A mower deck hangs from four lift arms, each through a two-piece link; this is the upper piece, 12,000 a year. Its datum is the shoulder bolt on the arm, 14 mm in diameter with 8.5 mm between its faces. The lower piece, 8 mm thick, lies flat against the inner side and has M8 threads 90 and 120 mm below the datum. Each link must allow the deck to be set up to 6 mm higher or lower for levelling, and to ride up 50 mm over a bump while the arm stays still. Count 1,200 N for a jolt that falls on one link. Grit and wet clippings reach it constantly.

Both movements can be slots in one flat bar. The upper slot is 14.3 mm wide and lets the shoulder bolt travel 50 mm. At rest the deck hangs from its upper end; over a bump the link rises on the bolt and then drops back to the same height.

Two slots 8.5 mm wide, each with 6 mm of travel either way, take the levelling bolts. Two bolts 30 mm apart also keep the two pieces in line.

The bar is 8 mm S355, 30 mm wide, which leaves 0.5 mm between the bolt's faces. Beside the long slot there are 126 mm² of steel, so 1,200 N means only 10 MPa. The width is there for wear and for bearing under the bolt heads.

It is laser-cut and tumbled, which takes off the sharp edges, then zinc-plated, since paint would soon rub off in the slot.

The part in CadQuery (millimetres):

```python
"""Hanger. The origin is the shoulder bolt's axis with the deck at rest; +Y points down on the mower."""

import cadquery as cq

BAR = 8
PIVOT_HOLE = 14.3
HANGER_BOLTS, LEVELLING, FLOAT = (90, 120), 6, 50  # slots level the deck, and let it ride over bumps

length = HANGER_BOLTS[1] + LEVELLING

result = (
    cq.Workplane("YZ")
    .moveTo(length / 2, 0)
    .slot2D(length + 30, 30)
    .moveTo(FLOAT / 2, 0)
    .slot2D(FLOAT + PIVOT_HOLE, PIVOT_HOLE)
    .pushPoints([(y, 0) for y in HANGER_BOLTS])
    .slot2D(2 * LEVELLING + 8.5, 8.5)
    .extrude(BAR / 2, both=True)
)
```
